- Control block on top of each press brake cylinder; it links pump, tank and both cylinder chambers.
- Datum: the cylinder's axis at its flat top, x along the machine, y rearward, z up.
- Cylinder ports: upper chamber at x -10.3, y 36.6; ring chamber at x -7.55, y -125.
- Prefill valve at x 0, y 100: its pilot head, 76 in diameter, rises to z 95 and sees up to 305 bar. Around it 275 l/min flow in from the tank.
- Pipes meet the block at x 0, y 165: SAE 2 1/2 inch flange at z 50, G1/2 fitting at z 130.
- It carries a proportional and a directional valve (ISO 4401 NG10), a holding valve (NG6), three size 10 cartridges (seat, counterbalance, ring relief) and G1/4 gauge and test ports.
- Ring oil, up to 340 bar, leaves through the holding valve, then the seat or counterbalance valve.
- 40 a year.

The block has to join six valves to two chambers at up to 340 bar. I mill it from solid C45, 130 x 315 x 175, and make every passage a straight drilling. Five drill mouths are closed with G1/4 plugs.

The largest force comes from the pilot room: 30.5 N/mm² × π/4 × 76² = 138 kN, upward. Four M12 screws therefore stand evenly round that room, with 35 kN on each. Two M10 screws hold the front.

Below the pilot bore the room widens to 90, so tank oil can flow round the 76 head. The 80 mm of steel above it hold a tank line at z 110, the pressure line at z 130 and the threads of the NG10 valves.

In front the block is only 55 high. The holding valve and two cartridges sit there, close above the ring port, so their drillings stay short. O-rings in recesses seal both ports and the prefill room against the cylinder.

The model, in CadQuery:

```python
"""Manifold."""

import cadquery as cq

UP, DOWN, FRONT, BACK, LEFT, RIGHT = (0, 0, 1), (0, 0, -1), (0, -1, 0), (0, 1, 0), (-1, 0, 0), (1, 0, 0)


def span(size, middle=0):
    """The two ends of a size about its middle."""
    return middle - size / 2, middle + size / 2


CLEARANCE = {3: 3.4, 4: 4.5, 5: 5.5, 6: 6.6, 8: 9, 10: 11, 12: 13.5, 16: 17.5, 20: 22, 24: 26, 30: 33, 36: 39}
COUNTERBORE = {5: 10, 6: 11, 8: 15, 10: 18, 12: 20, 16: 26, 20: 33, 36: 58}
G14 = 13.16
G12 = 20.96
G34 = 26.44
G1 = 33.25
CARTRIDGE, CAVITY_D, CAVITY_NOSE, CAVITY_PORT = 22.23, 20.5, 15.87, 20  # cavity 10: 7/8-14 thread, side chamber, nose bore, depth of the side port
CAVITY_STEPS = ((CARTRIDGE, 14.5), (CAVITY_D, 25.5), (CAVITY_NOSE, 36))
CAVITY_SEAT = [(11.95, 0), (11.28, 2.5), (CARTRIDGE / 2, 2.7)]  # radius and depth: the O-ring's 15 degree housing, SAE J1926
CAVITY_LEAD = [(CAVITY_D / 2, 25.5), (8.5, 26.55), (CAVITY_NOSE / 2, 28)]  # leads the nose seal in
PORT_DEPTH = {G14: 16.5, G12: 18, G34: 20, G1: 24}
GALLERY_Y = -125
MANIFOLD_W, MANIFOLD_YS, MANIFOLD_H = 130, (-150, 165), 175
PREFILL_Y = 100
PREFILL_BORE = 63
ROOM_D, ROOM_TOP, PILOT_D, PILOT_TOP = 90, 83, 76, 95
PREFILL_ROOM = [(ROOM_D / 2, 0), (ROOM_D / 2, ROOM_TOP), (PILOT_D / 2 + 1, ROOM_TOP), (PILOT_D / 2, ROOM_TOP + 2), (PILOT_D / 2, PILOT_TOP)]
MANIFOLD_SCREWS = [(x, y) for x in span(104) for y in span(60, PREFILL_Y)]
HOLDING_BACK, HOLDING_H = -10, 55  # the low step in front carries the valves that hold the ram
HOLDING_SCREWS, TOE_SCREW_SINK = [(x, -90) for x in span(104)], 3
CARTRIDGE_X, SEAT_VALVE_Y, COUNTERBALANCE_Y, HOLDING_VALVE_Y = 10, -38, -80, GALLERY_Y
VALVE_YS = (35, 115)
NG10_SCREWS = [(x, y) for x in span(54) for y in span(46)]  # ISO 4401 NG10
NG10_PORTS = [(0, 16.7), (-10.3, 1.6), (10.3, 1.6), (-23.8, -9.5), (23.8, -9.5)]  # P, A, B, T, T1
NG6_SCREWS, NG6_PORTS = [(-20.25, 15.5), (20.25, 16.25), (20.25, -16.25), (-20.25, -15.5)], (-7.55, 9.95)  # ISO 4401 NG6; x of A and B
TOP_PORT, RING_PORT = (NG10_PORTS[1][0], VALVE_YS[0] + NG10_PORTS[1][1]), (NG6_PORTS[0], GALLERY_Y)  # into the cylinder
PRESSURE_Z, TANK_LINE_X, TANK_LINE_ZS, LIFT_LINE_Z = 130, -27, (20, 110), 13
RING_TEST_PORT = (-MANIFOLD_W / 2, MANIFOLD_YS[0] + CAVITY_PORT, TANK_LINE_ZS[0])
GAUGE_LINE_X, GAUGE_LINE_Z = -40, 42
GAUGE_PORT = (-MANIFOLD_W / 2, -122, GAUGE_LINE_Z)
RING_RELIEF = (TANK_LINE_X, MANIFOLD_YS[0], TANK_LINE_ZS[0])
MANIFOLD_PLUGS = [((CARTRIDGE_X, MANIFOLD_YS[0], LIFT_LINE_Z), FRONT), ((CARTRIDGE_X, MANIFOLD_YS[0], HOLDING_H - CAVITY_PORT), FRONT),
                  ((GAUGE_LINE_X, MANIFOLD_YS[0], GAUGE_LINE_Z), FRONT), ((TANK_LINE_X, MANIFOLD_YS[1], TANK_LINE_ZS[1]), BACK),
                  ((-MANIFOLD_W / 2, TOP_PORT[1], GAUGE_LINE_Z), LEFT), (RING_TEST_PORT, LEFT)]
PORT_RING_DEPTH, PREFILL_RING_DEPTH, PREFILL_GROOVE = 1.9, 2.3, (46.5, 50.5)  # for O-ring cords of 2.5 and 3
SUCTION_Z = 50
PREFILL_SCREWS = [(u, v) for u in span(88.9) for v in span(50.8)]


def at(point, way=UP):
    """A place whose z axis points along way."""
    return cq.Location(cq.Plane(origin=point, normal=way))


def cut_at(body, tool, points, way):
    """Cuts a tool, drawn along z from the origin, at each of the points."""
    return body.cut(cq.Workplane().newObject([tool.val().moved(at(point, way)) for point in points]))


def turned(body, corners, points, way=UP):
    """Cuts a half section (radius, z) revolved about way."""
    tool = cq.Workplane("XZ").polyline(corners).close().revolve(360, (0, 0, 0), (0, 1, 0))
    return cut_at(body, tool, points, way)


def drill(body, points, way, diameter, depth):
    """Holes; tapped ones are drawn at their major diameter."""
    return cut_at(body, cq.Workplane().circle(diameter / 2).extrude(depth), points, way)


def passage(body, points, way, diameter, depth):
    """Oil ways that end in the drill's point."""
    return turned(body, [(0, 0), (diameter / 2, 0), (diameter / 2, depth), (0, depth + 0.3 * diameter)], points, way)


def screw_holes(body, points, way, thread, depth, sunk):
    """Counterbored clearance holes."""
    body = drill(body, points, way, CLEARANCE[thread], depth)
    return drill(body, points, way, COUNTERBORE[thread], sunk)


def oil_port(body, points, way, thread):
    """Ports to ISO 1179."""
    return drill(body, points, way, thread, PORT_DEPTH[thread])


def cavity(body, points, way):
    """Cavity 10 for a screw-in cartridge valve."""
    for diameter, depth in CAVITY_STEPS:
        body = drill(body, points, way, diameter, depth)
    for cone in (CAVITY_SEAT, CAVITY_LEAD):
        body = turned(body, [(0, cone[0][1]), *cone, (0, cone[-1][1])], points, way)
    return body


def oblong(us, vs):
    """The corners of a rectangle."""
    return [(us[0], vs[0]), (us[1], vs[0]), (us[1], vs[1]), (us[0], vs[1])]


def make_manifold():
    """Control block of one cylinder."""
    front, back = MANIFOLD_YS
    low, high = TANK_LINE_ZS
    side_port = HOLDING_H - CAVITY_PORT
    (p1, a1, b1, t1), (p2, a2, _, t2) = ([(x, y + v, MANIFOLD_H) for x, v in NG10_PORTS[:4]] for y in VALVE_YS)
    cartridges = [(CARTRIDGE_X, y, HOLDING_H) for y in (SEAT_VALVE_Y, COUNTERBALANCE_Y)]
    body = (
        cq.Workplane("YZ")
        .polyline([(front, 0), (back, 0), (back, MANIFOLD_H), (HOLDING_BACK, MANIFOLD_H), (HOLDING_BACK, HOLDING_H), (front, HOLDING_H)])
        .close()
        .extrude(MANIFOLD_W / 2, both=True)
    )
    body = screw_holes(body, [(x, y, MANIFOLD_H) for x, y in MANIFOLD_SCREWS], DOWN, 12, MANIFOLD_H, 14)
    body = screw_holes(body, [(x, y, HOLDING_H) for x, y in HOLDING_SCREWS], DOWN, 10, HOLDING_H, TOE_SCREW_SINK)
    body = drill(body, [(x, y + v, MANIFOLD_H) for y in VALVE_YS for x, v in NG10_SCREWS], DOWN, 6, 15)
    body = drill(body, [(x, HOLDING_VALVE_Y + y, HOLDING_H) for x, y in NG6_SCREWS], DOWN, 5, 12)
    body = drill(body, [(x, back, SUCTION_Z + z) for x, z in PREFILL_SCREWS], FRONT, 12, 22)
    body = drill(body, [(MANIFOLD_W / 2, VALVE_YS[0], PRESSURE_Z)], LEFT, 10, 20)  # for a swivel eye
    for point, way in MANIFOLD_PLUGS:
        body = oil_port(body, [point], tuple(-v for v in way), G14)
    # prefill room, open to the tank; the pilot room lies over the valve's head
    body = turned(body, [(0, 0), *PREFILL_ROOM, (0, PILOT_TOP)], [(0, PREFILL_Y, 0)])
    body = drill(body, [(0, back, SUCTION_Z)], FRONT, PREFILL_BORE, back - PREFILL_Y)
    # P to both valves
    body = oil_port(body, [(0, back, PRESSURE_Z)], FRONT, G12)
    body = passage(body, [(0, back, PRESSURE_Z)], FRONT, 12, back - p1[1] + 3)
    body = passage(body, [p1, p2], DOWN, 10, MANIFOLD_H - PRESSURE_Z)
    # A to the upper chamber, and the pilot
    body = drill(body, [a1], DOWN, 10, MANIFOLD_H)
    body = passage(body, [a2], DOWN, 10, 8)
    body = drill(body, [(a2[0] - 2.7, *a2[1:])], DOWN, 4, MANIFOLD_H - PILOT_TOP)
    # B to the noses of both cartridges
    body = passage(body, [b1], DOWN, 10, MANIFOLD_H - LIFT_LINE_Z)
    body = passage(body, [(CARTRIDGE_X, front, LIFT_LINE_Z)], BACK, 11, b1[1] - front + 2)
    body = cavity(body, cartridges, DOWN)
    body = drill(body, cartridges, DOWN, 10, HOLDING_H - LIFT_LINE_Z)
    # their side ports to the holding valve, and on to the ring chamber
    body = drill(body, [(CARTRIDGE_X, front, side_port)], BACK, 8, SEAT_VALVE_Y - front)
    body = drill(body, [(x, HOLDING_VALVE_Y, HOLDING_H) for x in NG6_PORTS], DOWN, 7.5, CAVITY_PORT)
    body = drill(body, [(*RING_PORT, 0)], UP, 12, side_port)
    # the pressing pressure, from A to the gauge
    body = oil_port(body, [GAUGE_PORT], RIGHT, G14)
    body = passage(body, [GAUGE_PORT], RIGHT, 4, GAUGE_LINE_X - GAUGE_PORT[0])
    body = passage(body, [(GAUGE_LINE_X, front, GAUGE_LINE_Z)], BACK, 5, a1[1] - front)
    body = passage(body, [(GAUGE_PORT[0], a1[1], GAUGE_LINE_Z)], RIGHT, 6, a1[0] - GAUGE_PORT[0])
    # test port and relief valve of the ring chamber
    body = passage(body, [RING_TEST_PORT], RIGHT, 6, RING_PORT[0] - RING_TEST_PORT[0])
    body = cavity(body, [RING_RELIEF], BACK)
    # T of both valves and of the relief valve, into the prefill room
    body = passage(body, [(TANK_LINE_X, back, high)], FRONT, 11, back - t1[1])
    body = passage(body, [t2], DOWN, 10, MANIFOLD_H - high)
    body = passage(body, [t1], DOWN, 10, MANIFOLD_H - low)
    body = passage(body, [RING_RELIEF], BACK, 12, PREFILL_Y - front + 10)
    # seats of the O-rings
    body = drill(body, [(*port, 0) for port in (TOP_PORT, RING_PORT)], UP, 18, PORT_RING_DEPTH)
    return turned(body, oblong(PREFILL_GROOVE, (0, PREFILL_RING_DEPTH)), [(0, PREFILL_Y, 0)])


result = make_manifold()
```
